- Crane slings lift a filled transformer by four of these, two on each long side.
- Worst case: two of the four carry all 1,170 kg, so 1,170 x 9.81 / 2 = 5.7 kN upward on one.
- Datum: y 0 on the outer face of the tank's upper band, z 0 at the underside of the cover flange.
- The band is an upright steel face from z 0 down to z -65. The cooling fins start below that, but not under the hook.
- The flange projects to y 37.
- The cover's skirt hangs to z -11.4, between y 45 and y 54.
- The sling is up to 20 mm thick. Its loop is put on from below by hand and must not fall off when slack is taken up.
- Outdoors for the transformer's life, -25 to +40 °C.
- Yearly need: 2,000.

A flat plate hook can do this without bending or machining. It is laser-cut from 12 mm S235, tumbled to take the sharp edges off, and welded to the band.

The throat opens downward and ends in a crown with 10 mm corner radii, which fits a 20 mm sling. It flares toward the mouth so the loop goes in easily, and a 15 mm nose outside keeps it there.

The sling sits 30 mm from the band. On the 52 mm high welded foot the bending stress is 5,700 x 30 / (12 x 52² / 6) = 32 MPa, far below the 235 MPa yield. The heel, 31 mm wide, also bears up against the flange, so the weld is not alone.

Beyond the heel the top steps down 13 mm and rounds off at R28. That leaves about 4.5 mm to the cover's skirt.

The seat lies inboard of the skirt, so a sling pulled upward bears on the skirt and needs an edge guard.

CAD program (CadQuery, mm):

```python
"""Lifting hook. A sling lies in the throat, which opens downward; the heel bears under the flange.

X is the brief's y, outward from the band. Y is the brief's z, upward, but counted from the nose's tip, 60 below the flange's underside.
"""

import cadquery as cq

BASE_H = 80
PAN_H = 145
BAND_H = 65
FIN_H = 650
HOOK_Z = 880
HOOK_T = 12
HOOK_REACH = 62
HOOK_H = 47
HOOK_R = 28
HOOK_FOOT, HOOK_HEEL, HOOK_TIP_W, THROAT_IN, THROAT_W, THROAT_H, THROAT_FLARE = 8, 31, 15, 20, 20, 26, 5
FIN_Z = BASE_H + PAN_H
BAND_Z = FIN_Z + FIN_H
RIM_Z = BAND_Z + BAND_H


def prism(corners, thickness):
    """A plate, centred on XY, through (u, v) corners; a third number rounds that corner."""
    body = cq.Workplane("XY").polyline([corner[:2] for corner in corners]).close().extrude(thickness / 2, both=True)
    for u, v, radius in (corner for corner in corners if len(corner) == 3):
        body = body.edges(cq.selectors.NearestToPointSelector((u, v, 0))).fillet(radius)
    return body


heel, crown, tip = RIM_Z - HOOK_Z, THROAT_W / 2, HOOK_TIP_W / 3
throat = [(THROAT_IN - THROAT_FLARE, HOOK_FOOT, tip), (THROAT_IN, THROAT_H, crown), (THROAT_IN + THROAT_W, THROAT_H, crown)]

result = prism([(0, HOOK_FOOT), *throat, (HOOK_REACH - HOOK_TIP_W, 0, tip), (HOOK_REACH, 0, tip), (HOOK_REACH, HOOK_H, HOOK_R),
                (HOOK_HEEL, HOOK_H, 2), (HOOK_HEEL, heel), (0, heel)], HOOK_T)
```
